Camera gimbals lose their alignment when motor screws clamp plastic, because it creeps. We want an insert in the wall of a printed nylon link that takes the clamping instead. A gimbal has three such joints, so 450 a year.

Datum: the motor's mounting face, on its axis.
- Motor: four M2.5 threads, 3 mm deep, on a 24 mm circle, and an 18 mm pilot that stands 1 mm proud. Leads and a sensor board need the middle open.
- Screws: M2.5 x 5 cap screws from the link's far side.
- Link: its wall is 2.5 mm thick. Behind it is a round hollow, 29.6 mm across. The wall can have any recess you need.

The joint carries 0.1 N m of motor torque and up to 32 N of pull along the axis. The motor must not come loose if a bond fails.

The screws should meet metal all the way, so the insert is as thick as the wall, 2.5 mm, and touches the motor's face. An M2.5 x 5 screw then has 2.5 mm left for the motor's thread.

It is milled from 6061 aluminium flat bar and faced to thickness. What decides whether metal or nylon is clamped is the key's height under the flange, 1.5 mm, against the nylon left there.

Towards the motor it is a key: a 21 mm round with four tabs, 4.6 mm wide, one round each screw. The tabs lock it in the wall against turning. The 0.1 N m gives only 8 N in all at their 12 mm radius, so the glue isn't needed for torque. On the far side a 29.2 mm flange, 1 mm thick, lies in a recess in the nylon. A recess of 1 mm would leave 1.5 mm of nylon, as much as the key's height, with nothing to spare: a printed wall can come out 0.3 mm too thick, and the screws would then clamp nylon. So the link's designer is asked for a recess 1.3 mm deep, as wide as the hollow, which leaves 1.2 mm, and glue fills the gap. The model below has only the insert. The link is caught between flange and motor, so it can't pull off; if the glue fails, it only gains a little play.

The 18.05 mm bore centres the motor's pilot and leaves the middle open. The 2.6 mm screw holes are close, to limit shift.

CAD program (build123d, mm):

```python
"""Stator ring."""

import math
from build123d import *

GM_BASE_PCD = 24
GM_PILOT_D = 18
GM_WALL = 2.5  # metal under every motor screw
INSERT_FLANGE_T, INSERT_HOLE, INSERT_PLAY, INSERT_LEAD_IN = 1, 2.6, 0.05, 0.3
STATOR_RING_D = 29.2
STATOR_KEY_D = 21
INSERT_TAB_W = 4.6
DOWN = (Align.CENTER, Align.CENTER, Align.MAX)
FLIP = Rot(180, 0, 0)


def ring(pcd, count, start=0):
    return [(pcd / 2 * math.cos(a), pcd / 2 * math.sin(a)) for a in (math.radians(start + 360 * k / count) for k in range(count))]


GM_BASE_HOLES = ring(GM_BASE_PCD, 4, 45)


def bore(d, depth):
    """A flat-bottomed hole, down from each current location."""
    Cylinder(d / 2, depth, align=DOWN, mode=Mode.SUBTRACT)


def sink(d, angle=90):
    """A countersink or lead-in of that diameter."""
    Cone(0, d / 2, d / 2 / math.tan(math.radians(angle / 2)), align=DOWN, mode=Mode.SUBTRACT)


def stator_key(plane, play):
    with BuildSketch(plane) as key:
        Circle((STATOR_KEY_D + play) / 2)
        for angle in (45, -45):
            SlotCenterToCenter(GM_BASE_PCD, INSERT_TAB_W + play, rotation=angle)
        fillet(key.vertices().filter_by(lambda v: math.hypot(v.X, v.Y) < STATOR_KEY_D / 2 + 1 and abs(v.Y) > 1), 2 - play / 2)
    return key.sketch


key = stator_key
d = STATOR_RING_D
holes = GM_BASE_HOLES
pilot = GM_PILOT_D

with BuildPart() as insert:
    extrude(key(Plane.XY, 0), GM_WALL - INSERT_FLANGE_T)
    with Locations((0, 0, GM_WALL)):
        Cylinder(d / 2, INSERT_FLANGE_T, align=DOWN)
        bore(pilot + INSERT_PLAY, GM_WALL)
        with Locations(*holes):
            bore(INSERT_HOLE, GM_WALL)
    with Locations(FLIP):
        sink(pilot + INSERT_PLAY + 2 * INSERT_LEAD_IN)

result = insert.part
```
